Carries a robot's tilting wrist head on one side only, with its gears in oil.

- Origin: tilt axis (y) crosses forearm axis (x forward, z up); mm.
- Rear: motor plate at x = −138. Four M5 screws to the forearm at (y, z) = (−24, ±45), (26, ±42); 5 mm dowels at (−68, 45), (−4, −44).
- Head bearing: 96 outside, y = −54 to −46, clamped by a retainer with eight M3 on 104.
- Two 88 mm ring gears on the tilt axis, with an end screw that reaches y = −84. Flat cover at y = −89.
- Two pinion shafts along x at (−67, −22.5) and (−69.5, 22.5), bearings 32 outside, x = −111 to −54.
- Idler pin, M5, at (−26.75, 4.46). Spur gears up to 66 across, x = −136 to −118.
- The head swings back to x = −99, but between z = −20 and 20 only to x = −88, and lies beyond y = −40.
- Load: 10 kg, 200 ahead; 55 N m; 2 kN of pinion thrust.
- 1,500 yearly.

Bearing, pinions and idler must keep their places to each other, so one casting holds them all. A356, sand cast round one core and treated to T6, gives the hollow shape at a low weight far out on the arm.

The rear is a full section, 143 x 104 mm. Ahead of x = −102 only a cheek on the near side and a pad for the idler pin's thread remain, so the head swings with 3 mm to spare. The pad is 40 mm high and stands out to x = −93, where the head stays 5 mm off. The cheek grows to 116 mm high round the tilt axis, which leaves 10 mm of wall round the 96 mm bearing seat. Behind the seat a 90 mm bore clears the ring gears by 1 mm.

From the rear, one set-up mills the joint face, a 27 mm deep chamber for the spur gears, both 32 mm pinion bores and the dowel holes. The shafts thus come out parallel and true to the joint. The pinion bores run 57 mm deep to a shoulder, which takes the forward thrust. Oil drains go in from below, and a sight glass from the far side.

The model, in build123d:

```python
"""Wrist gearbox."""

import math
from collections import namedtuple
from functools import cache
from build123d import *

DRAFT = 1.5
LEAN = math.tan(math.radians(DRAFT))
STOCK = 3  # on the machined faces of castings
LEAD_IN = 0.5
NIP = 0.15  # a clamp stands this far off its face, so that it bears on a bearing's ring even if that is under width
BACKLASH = 0.06
PITCH = {3: 0.5, 4: 0.7, 5: 0.8, 6: 1.0, 8: 1.25, 10: 1.5, 12: 1.75, 14: 1.5, 16: 2.0}
GROOVE_WIDTH, GROOVE_DEPTH = 2.5, 1.6  # for a 2 mm cord, squeezed by a fifth
CLEARANCE = {3: 3.4, 4: 4.5, 5: 5.5, 6: 6.6, 8: 9, 10: 11, 12: 13.5, 16: 17.5}
WAYS = {"+X": (1, 0, 0), "-X": (-1, 0, 0), "+Y": (0, 1, 0), "-Y": (0, -1, 0), "+Z": (0, 0, 1), "-Z": (0, 0, -1)}
Flat = namedtuple("Flat", "name way x y z cutter")  # the room that a cutter clears
Seat = namedtuple("Seat", "name way at steps cored fits", defaults=(0, ()))  # steps: (diameter, depth); fits: the diameters that are finished to H7
Groove = namedtuple("Groove", "name way at d")  # for an O-ring; d is its middle
Holes = namedtuple("Holes", "name way points d depth kind sink", defaults=("drill", None))  # drill, ream, tap, tap through or countersink
Teeth = namedtuple("Teeth", "module count z0 z1 shift backlash", defaults=(0, BACKLASH))


def facing(way, at=(0, 0, 0)):
    """The place at a point whose z points that way."""
    return Plane(at, x_dir=(0, 1, 0) if way[1] == "X" else (1, 0, 0), z_dir=WAYS[way]).location


def polar(radius, angle):
    return radius * math.cos(math.radians(angle)), radius * math.sin(math.radians(angle))


def bolt_circle(d, count, start=0, way="+Z", at=(0, 0, 0)):
    return [tuple((facing(way, at) * Pos(*polar(d / 2, start + 360 * k / count))).position) for k in range(count)]


def steps(z, *lands):
    """A stepped outline that starts at z: (diameter, the z where it ends), ..."""
    points = []
    for d, end in lands:
        points += [(d, z), (d, end)]
        z = end
    return points


def centres(a, b):
    return a.module * (a.count + b.count) / 2


def heading(a, b):
    return math.degrees(math.atan2(b[1] - a[1], b[0] - a[0]))


def beyond(a, distance, angle):
    return tuple(u + v for u, v in zip(a, polar(distance, angle)))


def meeting(a, to_a, b, to_b, side):
    """The shaft that lies at these distances from two others."""
    span = math.dist(a, b)
    return beyond(a, to_a, heading(a, b) + side * math.degrees(math.acos((to_a**2 + span**2 - to_b**2) / (2 * to_a * span))))


J6_MOTOR_TEETH, IDLER_TEETH, J6_WHEEL_TEETH = Teeth(0.8, 19, 17, 25, 0.3), Teeth(0.8, 81, 0, 8, -0.3), Teeth(0.8, 35, 0, 8, 0.3)
HYPOID_OFFSET = 22.5
HYPOID_HEIGHT = 6  # of a pinion's axis over the tips of its ring gear
WRIST_REAR = -138
CHAMBER_FLOOR = -111
WRIST_THROAT = -102
WRIST_FRONT = 58
COVER_SEAT = -89
CHEEK_SIDE = -42
CHEEK_FACE = -44.5
WRIST_SECTION = (COVER_SEAT - STOCK, 54, 52, 9, 34)  # near side, far side, half height, near radius, far radius
WRIST_ROWS = ((WRIST_REAR - 6, 52), (-100, 52), (-20, 58), (42, 58), (WRIST_FRONT + 2, 41))  # x, half height
J5_RING_AT = -54
RING_THICK = 7
J5_RING_TIPS, J6_RING_TIPS = J5_RING_AT - RING_THICK, -75.5
J5_PINION_AT = (J5_RING_TIPS - HYPOID_HEIGHT, -HYPOID_OFFSET)
J6_PINION_AT = (J6_RING_TIPS + HYPOID_HEIGHT, HYPOID_OFFSET)
J6_MOTOR_AT = (13, 0)
IDLER_AT = meeting(J6_PINION_AT, centres(J6_WHEEL_TEETH, IDLER_TEETH), J6_MOTOR_AT, centres(IDLER_TEETH, J6_MOTOR_TEETH), -1)
PINION_BEARING = (12, 32, 10)
PINION_BEARINGS = (CHAMBER_FLOOR - NIP, -64)
WRIST_BOLTS, PLATE_SCREWS = ((-24, 45), (26, 42), (26, -42), (-24, -45)), ((-81, 43), (14, 45), (14, -45), (-81, -43))
WRIST_DOWELS = ((-68, 45), (-4, -44))  # through the motor plate, into gearbox and forearm
WRIST_DOWEL_HOLES = Holes("dowels", "-X", [(WRIST_REAR, *p) for p in WRIST_DOWELS], 5, 9.5, "ream")
WRIST_HOLES = Holes("wrist bolts", "+X", [(WRIST_THROAT + 2, *p) for p in WRIST_BOLTS], CLEARANCE[5], 44, sink=(10, 5))  # the heads bear 6 ahead of the gear chamber's floor
WRIST_COVER_TAPS = Holes("cover screws", "-Y", [(x, COVER_SEAT, s * z) for x, z in ((-83, 41), (-31, 43), (36, 37)) for s in (-1, 1)], 5, 10, "tap")
J5_RETAINER_TAPS = Holes("retainer screws", "+Y", bolt_circle(104, 8, 22.5, "+Y", (0, CHEEK_FACE, 0)), 3, 8, "tap")
PLATE_TAPS = Holes("motor plate screws", "-X", [(WRIST_REAR, *p) for p in PLATE_SCREWS], 4, 10, "tap")
KEEPER_RING = 32
KEEPER_LOBE = 13
J5_KEEPER_REACH, J6_KEEPER_REACH = 23.5, 22  # its screws lie just outside the wheels
KEEPER_MIDDLE = tuple((a + b) / 2 for a, b in zip(J5_PINION_AT, J6_PINION_AT))
KEEPER_SCREWS = (beyond(J5_PINION_AT, J5_KEEPER_REACH, -44), meeting(J5_PINION_AT, J5_KEEPER_REACH, J6_PINION_AT, J6_KEEPER_REACH, 1), beyond(J6_PINION_AT, J6_KEEPER_REACH, 47))
KEEPER_ARMS = ((J5_PINION_AT, KEEPER_SCREWS[0]), (J6_PINION_AT, KEEPER_SCREWS[2]))
KEEPER_TAPS = Holes("keeper screws", "-X", [(CHAMBER_FLOOR, *at) for at in KEEPER_SCREWS], 4, 12, "tap")
WRIST_DRAIN_TAPS = Holes("oil drains", "-Z", [(x, -70, -59) for x in (-8, 24)], 6, 26, "tap through", (13, 3))
WRIST_CLIP_TAP = Holes("equipment hole", "-Z", [(-45, -70, -57)], 5, 11, "tap", (9, 3.5))
WRIST_GLASS_TAP = Holes("sight glass", "+Y", [(-123, WRIST_SECTION[1] + 1, 0)], 14, 15, "tap", (26, 3))
IDLER_ENTRY = heading(J6_PINION_AT, IDLER_AT)  # the idler goes in beside its place and slides under the J5 wheel
CHAMBER = ((IDLER_AT, 68), (beyond(IDLER_AT, 7, IDLER_ENTRY), 68), (J6_MOTOR_AT, 24), (KEEPER_MIDDLE, 30), (J5_PINION_AT, 38), (J6_PINION_AT, KEEPER_RING + 1.5),
           *[(beyond(screw, back, heading(screw, axis)), KEEPER_LOBE + 3) for axis, screw in KEEPER_ARMS for back in (0.5, 6)])
CARTRIDGE_DEPTH = PINION_BEARINGS[1] + PINION_BEARING[2] - CHAMBER_FLOOR
WRIST_CUTS = (  # seats and threads
    Flat("cover seat", "-Y", (-160, 75), (COVER_SEAT - STOCK - 1, COVER_SEAT), (-72, 72), 50), WRIST_COVER_TAPS,
    Seat("cover O-ring seat", "-Y", (0, COVER_SEAT, 0), ((95, 1.6),), 80),
    Seat("cheek face", "+Y", (0, CHEEK_FACE + 3.5, 0), ((150, 3.5),), 80),  # closed with liquid gasket
    Seat("J5 bearing seat", "+Y", (0, CHEEK_FACE, 0), ((96, CHEEK_FACE - J5_RING_AT), (90, 45.5)), 80, (96,)), J5_RETAINER_TAPS,
    WRIST_GLASS_TAP, Holes("oil way", "+Y", WRIST_GLASS_TAP.points, 10, 34),
    Flat("motor plate joint", "-X", (WRIST_REAR - 6, WRIST_REAR), (-110, 72), (-70, 70), 50),  # closed with liquid gasket
    *[Seat("gear chamber", "-X", (WRIST_REAR, *at), ((d, CHAMBER_FLOOR - WRIST_REAR),)) for at, d in CHAMBER],
    *[Holes("pinion way", "-X", [(CHAMBER_FLOOR, *at)], 20, 84) for at in (J5_PINION_AT, J6_PINION_AT)],
    *[Seat("pinion cartridge", "-X", (CHAMBER_FLOOR, *at), ((PINION_BEARING[1], CARTRIDGE_DEPTH), (26, CARTRIDGE_DEPTH + 2)), 0, PINION_BEARING[1:2]) for at in (J5_PINION_AT, J6_PINION_AT)],
    Holes("idler pin", "-X", [(CHAMBER_FLOOR, *IDLER_AT)], 5, 11.5, "tap", (8, 2)), PLATE_TAPS, KEEPER_TAPS, WRIST_DOWEL_HOLES,
    WRIST_HOLES, WRIST_DRAIN_TAPS, WRIST_CLIP_TAP,
)


def outline(points, radius=0, plane=Plane.XY):
    with BuildSketch(plane) as sketch:
        with BuildLine():
            Polyline(*points, close=True)
        make_face()
        if radius:
            fillet(sketch.vertices(), radius)
    return sketch.sketch


def oblong(u, v):
    return ((u[0], v[0]), (u[1], v[0]), (u[1], v[1]), (u[0], v[1]))


def revolved(points):
    """The solid of an outline of (diameter, z)."""
    with BuildPart() as solid:
        revolve(outline([(d / 2, z) for d, z in points], plane=Plane.XZ), Axis.Z)
    return solid.part


def drafted(sketch, way, ahead, behind=0, draft=DRAFT):
    """A cast wall that narrows to both sides of the parting on which its sketch lies."""
    with BuildPart() as wall:
        for amount, sign in ((ahead, 1), (behind, -1)):
            if amount:
                face, direction = sketch.face(), Vector(WAYS[way]) * sign
                extrude(face if face.normal_at().dot(direction) > 0 else -face, amount, taper=draft)
    return wall.part


def section(plane, u, v, parting, radii):
    """A rounded section that is widest at the parting, which lies across v; its corners count from the lowest u and v."""
    low, high = LEAN * (parting - v[0]), LEAN * (v[1] - parting)
    corners = ((u[0] + low, v[0]), (u[1] - low, v[0]), (u[1] - high, v[1]), (u[0] + high, v[1]))
    with BuildSketch(plane) as sketch:
        with BuildLine():
            Polyline((u[0], parting), *corners[:2], (u[1], parting), *corners[2:], close=True)
        make_face()
        for corner, radius in zip(corners, radii):
            fillet(sketch.vertices().sort_by_distance((*corner, 0))[0], radius)
    return sketch.sketch


def between_ends(x0, x1, plane, parting=0, reach=250):
    """All that lies between two end faces with draft; the pull is the plane's second axis."""
    lean = LEAN * reach
    with BuildPart() as room:
        extrude(outline(((x0, parting), (x0 + lean, parting - reach), (x1 - lean, parting - reach), (x1, parting), (x1 - lean, parting + reach), (x0 + lean, parting + reach)), plane=plane), reach, both=True)
    return room.part


def drill_depth(holes):
    """How far the full diameter of the drill goes."""
    return holes.depth + {"tap": 2 * PITCH.get(holes.d, 0), "ream": 1}.get(holes.kind, 0)


def drill_size(holes):
    return holes.d - PITCH[holes.d] if "tap" in holes.kind else round(holes.d - 0.2, 1) if holes.kind == "ream" else float(holes.d)


def hole_outline(holes):
    lands = [(holes.sink[0], -holes.sink[1])] if holes.sink and holes.kind != "countersink" else []
    lands.append((holes.d, -holes.depth))
    if drill_depth(holes) > holes.depth:
        lands.append((drill_size(holes), -drill_depth(holes)))
    points = steps(0, *lands)
    if holes.kind == "countersink":
        points[:1] = [(holes.sink[0], 0), (holes.d, (holes.d - holes.sink[0]) / 2)]
    if holes.kind == "tap through":
        points.append((drill_size(holes), -holes.depth))
    return [(0, 0), *points, (0, -drill_depth(holes) - 0.182 * drill_size(holes))]


def seat_outline(seat):
    points = steps(0, *[(d, -depth) for d, depth in seat.steps])
    mouth = seat.steps[0][0]
    if mouth in seat.fits:
        points[:1] = [(mouth + 2 * LEAD_IN, 0), (mouth, -LEAD_IN)]
    return [(0, 0), *points, (0, points[-1][1])]


def cleared(flat):
    with BuildPart() as room:
        with Locations(tuple(span[0] for span in (flat.x, flat.y, flat.z))):
            Box(*(b - a for a, b in (flat.x, flat.y, flat.z)), align=Align.MIN)
        fillet(room.edges().filter_by(Axis((0, 0, 0), WAYS[flat.way])), flat.cutter / 2)
    return room.part


def put(shape, *places, mode=Mode.ADD):
    """Adds a shape to the part that is being built, at each of the places."""
    add([place * shape for place in places or [Pos()]], mode=mode)


def cut(shape, *places):
    put(shape, *places, mode=Mode.SUBTRACT)


def machine(*features):
    """Cuts faces, seats, grooves and holes into the part that is being built."""
    for feature in features:
        if isinstance(feature, Flat):
            cut(cleared(feature))
        elif isinstance(feature, Groove):
            cut(revolved(oblong((feature.d - GROOVE_WIDTH, feature.d + GROOVE_WIDTH), (-GROOVE_DEPTH, 0))), facing(feature.way, feature.at))
        elif isinstance(feature, Seat):
            cut(revolved(seat_outline(feature)), facing(feature.way, feature.at))
        else:
            cut(revolved(hole_outline(feature)), *[facing(feature.way, p) for p in feature.points])


def limb_section(x, near, far, half, near_radius, far_radius):
    return section(Plane.YZ.offset(x), (near, far), (-half, half), 0, (near_radius, far_radius, far_radius, near_radius))


@cache
def wrist_skin():
    near, far, _, near_radius, far_radius = WRIST_SECTION
    with BuildPart() as skin:
        loft([limb_section(x, near, far, half, near_radius, far_radius) for x, half in WRIST_ROWS], ruled=True)
        add(between_ends(WRIST_REAR - 4, WRIST_FRONT, Plane.XZ), mode=Mode.INTERSECT)
        throat = [outline(oblong((WRIST_THROAT - LEAN * abs(z), 100), (CHEEK_SIDE - LEAN * abs(z), 100)), 8, Plane.XY.offset(z)) for z in (-70, 0, 70)]
        loft(throat, ruled=True, mode=Mode.SUBTRACT)  # the room in which the wrist tilts
        add(drafted(outline(oblong((-108, -93), (IDLER_AT[0] - 18, IDLER_AT[0] + 10)), 4), "+Z", 20, 20, 3))  # behind the idler's pin
    return skin.part


@cache
def wrist_core():
    with BuildPart() as core:
        put(revolved([(0, 0), (82, 2), (82, 103), (0, 105)]), facing("+Y", (0, COVER_SEAT - 30, 0)))
    return core.part


@cache
def make_wrist_gearbox():
    with BuildPart() as gearbox:
        add(wrist_skin())
        cut(wrist_core())
        machine(*WRIST_CUTS)
    return gearbox.part


result = make_wrist_gearbox()
```
